A hand lever's shaft, 7.96 mm in diameter, turns through 60° in an aluminium hanger, and something on the shaft must stop it from sliding inward when a hand pushes on the lever with up to 150 N. The shaft has a 2.5 mm cross hole whose centre is 4.4 mm from the hanger's face, and about 0.4 mm of end play is wanted there. A magnet carrier rises to 6.3 mm below the shaft's centre line right under this spot; 300 machines a year need one each.

The rising carrier decides the diameter. At 12 mm the collar reaches 6 mm from the centre line and clears the carrier by 0.3 mm, with a 2 mm wall round the 8 mm bore.

A spring pin through the shaft's cross hole holds it. A set screw would need more wall than this and could creep. The collar's hole is in the middle of its 8 mm length, 4 mm from either face, so the gap to the hanger comes out at 0.4 mm whichever way round it is fitted.

Inside its broken edges, its face has about 44 mm² against the hanger, so a 150 N push gives about 3.4 MPa, which is harmless to aluminium at hand speed.

It is a plain turned ring with one drilled hole, so free-cutting steel from bar is the quick choice. The edges are broken by 0.3 mm.

CAD program (CadQuery, mm):

```python
"""Shaft collar."""

import cadquery as cq

LEVER_SHAFT_D = 8
CRANK_T = 8
CRANK_HUB = 12


collar = (
    cq.Workplane("XY")
    .circle(CRANK_HUB / 2)
    .circle(LEVER_SHAFT_D / 2)
    .extrude(CRANK_T)
    .faces("<Z or >Z")
    .edges()
    .chamfer(0.3)
)

cross_hole = (
    cq.Workplane("XZ", origin=(0, 0, CRANK_T / 2))
    .circle(2.5 / 2)
    .extrude(CRANK_HUB, both=True)
)

result = collar.cut(cross_hole)
```
